At the end of each drone arm two motors sit back to back, one above and one below the arm's tube. Design the piece that joins them to the tube.

Datum: the tube's axis at the pod's middle; x outward along the arm, z up.
- Tube: carbon, 50 mm outside, 46 inside. The pod's angle round it is set once at assembly.
- Motor axes: in the x-z plane, tilted 2.5° from z, the top toward the drone's body. Each motor seats 56 mm from the datum along its axis. Its feet are 53.9 mm across in y, with M5 threads in their sides at x = ±19, 50.5 mm out, both measured in axes tilted with the motors.
- On two arms in four a fixed tube with an M18 x 1 thread hangs on the lower motor's axis. A hose and wires run into it from the arm's tube, through an opening of 34 x 20 mm in the carbon.
- A cover is held on each side by two M4 screws, at x = -23, z = ±38.5 in the same tilted axes.
- Loads: 380 N of lift, and 15 N m of twist about z.
- Room: an oval 140 x 136 mm, its middle at x = 7. Beyond 34 mm from the datum it narrows, to 110 mm round at the motors.
- Yearly need: 120,000.

Seen along the tube, nearly everything is one profile: a ring round the tube, two side walls for the motor feet, and a deck above and below. So I extrude it in 6061-T6 and saw off 62 mm lengths. A casting would need a draft on the very walls that locate the motors.

The ring is 4 mm thick above and below the tube, and 3.5 mm at its thinnest, on the flanks. A 3 mm slit with ears and two M5 screws closes it, which spares the carbon a row of bolt holes. One more screw enters the tube and fixes the roll angle.

The fits are machined: the bore to 50.1 mm, and the walls to 54 mm apart and 4 mm thick. The tilt costs nothing extra, as the wall tops are simply milled at 2.5°.

Windows of 30 x 16 mm lighten the walls. The lower deck is tapped M18 x 1 on every piece, so all four arms take the same one.

CAD program (CadQuery, mm):

```python
"""Motor cage."""

import math
import cadquery as cq

PITCH = {3: 0.5, 4: 0.7, 5: 0.8, 6: 1.0, 8: 1.25, 18: 1.0}
CLEAR = {2.9: 3.2, 3: 3.4, 3.5: 3.9, 4: 4.5, 5: 5.5, 6: 6.6}
TUBE_D = 50
MOTOR_TILT = 2.5
CAGE_L, CAGE_W, CAGE_WALL, CAGE_DECK, CAGE_SEAT, CAGE_EAR, CAGE_SLIT = 62, 62, 4, (35, 43), 56, (43, 9), 3
CAGE_BORE, CAGE_STOCK, CAGE_STEP = TUBE_D + 0.1, 0.5, 44  # the bore, and the walls down to the step, are machined from the extrusion
MOTOR_SCREW, COVER_SCREW = (19, 50.5), (-23, 38.5)
SPINDLE_D = 18
CAGE_WINDOW, CAGE_NOTCH = (30, 16, 4.5), (10, 45)
WINDOW_Z = 25

half, inner, (ear, ear_top) = CAGE_W / 2, CAGE_W / 2 - CAGE_WALL, CAGE_EAR


def in_cage(tool):
    """A tool tilted with the motor."""
    return tool.rotate((0, 0, 0), (0, 1, 0), -MOTOR_TILT)


# The extruded section: a ring between two walls, with a deck above and below
wall = inner - CAGE_STOCK
top_z = CAGE_SEAT + 2
cage = (
    cq.Workplane("YZ")
    .polyline([
        (-half, top_z), (-wall, top_z), (-wall, CAGE_DECK[1]),
        (wall, CAGE_DECK[1]), (wall, top_z), (half, top_z),
        (half, ear_top), (ear, ear_top), (ear, -ear_top), (half, -ear_top),
        (half, -top_z), (wall, -top_z), (wall, -CAGE_DECK[1]),
        (-wall, -CAGE_DECK[1]), (-wall, -top_z), (-half, -top_z),
    ])
    .close()
    .extrude(CAGE_L / 2, both=True)
)
cage = (
    cage.edges("|X")
    .filter(lambda e: abs(abs(e.Center().z) - CAGE_DECK[1]) < 0.01)
    .fillet(0.6)
)
cage = (
    cage.edges("|X")
    .filter(lambda e: abs(abs(e.Center().z) - ear_top) < 0.01 and abs(e.Center().y - half) < 0.01)
    .fillet(1)
)
cage = cage.edges("|X and >Y").fillet(2)

pocket = (
    cq.Workplane("YZ")
    .polyline([
        (inner, CAGE_DECK[0]), (inner, 13), (12, 29),
        (-12, 29), (-inner, 13), (-inner, CAGE_DECK[0]),
    ])
    .close()
    .extrude(CAGE_L / 2, both=True)
)
pocket = pocket.edges("|X").filter(lambda e: abs(e.Center().z - 29) < 0.01).fillet(26)
pocket = pocket.edges("|X and <Z").fillet(1.5)
pocket = pocket.edges("|X and >Z").fillet(3)
cage = cage.cut(pocket).cut(pocket.mirror("XY"))

# Bore and slit
cage = cage.cut(cq.Workplane("YZ").circle(CAGE_BORE / 2).extrude(CAGE_L, both=True))
cage = cage.cut(cq.Workplane("XY").box(80, ear + 1, CAGE_SLIT, centered=(True, False, True)))

# Walls machined down to the step
step = cq.Workplane("XY", origin=(0, 0, CAGE_STEP)).rect(80, 2 * inner).extrude(70 - CAGE_STEP)
cage = cage.cut(step).cut(step.mirror("XY"))

# Tilted motor seats, with a notch in each wall
top = (
    cq.Workplane("XZ")
    .polyline([
        (40, 70), (40, CAGE_SEAT), (CAGE_NOTCH[0], CAGE_SEAT), CAGE_NOTCH,
        (-CAGE_NOTCH[0], CAGE_NOTCH[1]), (-CAGE_NOTCH[0], CAGE_SEAT), (-40, CAGE_SEAT), (-40, 70),
    ])
    .close()
    .extrude(40, both=True)
    .edges("|Y and <Z")
    .fillet(4.5)
)
cage = cage.cut(in_cage(top)).cut(in_cage(top.mirror("XY")))

# Windows
for z in (WINDOW_Z, -WINDOW_Z):
    window = (
        cq.Workplane("XZ", origin=(0, 40, 0))
        .center(0, z)
        .rect(CAGE_WINDOW[0], CAGE_WINDOW[1])
        .extrude(40 - (half - 6))
        .edges("|Y")
        .fillet(CAGE_WINDOW[2])
    )
    cage = cage.cut(window).cut(window.mirror("XZ"))

# Motor screws
motor_holes = (
    cq.Workplane("XZ")
    .rarray(2 * MOTOR_SCREW[0], 2 * MOTOR_SCREW[1], 2, 2)
    .circle(CLEAR[5] / 2)
    .extrude(CAGE_W, both=True)
)
cage = cage.cut(in_cage(motor_holes))

# Cover screws: a blind thread, and the core hole beyond it
cover_points = [(COVER_SCREW[0], s * COVER_SCREW[1]) for s in (1, -1)]
for d, depth in ((4, 8), (4 - PITCH[4], 8 + 2 * PITCH[4])):
    cover_holes = (
        cq.Workplane("XZ", origin=(0, half, 0))
        .pushPoints(cover_points)
        .circle(d / 2)
        .extrude(depth)
    )
    cage = cage.cut(in_cage(cover_holes)).cut(in_cage(cover_holes.mirror("XZ")))

# Spindle thread
for d, start, depth in ((SPINDLE_D - PITCH[18], -15, 35), (SPINDLE_D, -32, 15)):
    spindle = cq.Workplane("XY", origin=(0, 0, start)).circle(d / 2).extrude(-depth)
    cage = cage.cut(in_cage(spindle))

# Clamp screws in the ears
for d, depth in ((CLEAR[5], ear_top), (5, 2 * ear_top)):
    cage = cage.cut(
        cq.Workplane("XY", origin=(0, ear - 5.5, ear_top))
        .pushPoints([(-20, 0), (20, 0)])
        .circle(d / 2)
        .extrude(-depth)
    )

# its tip stands in the tube and sets the pod's roll
cage = cage.cut(cq.Workplane("XZ", origin=(0, -half, 0)).circle(5 / 2).extrude(-9))

result = cage
```
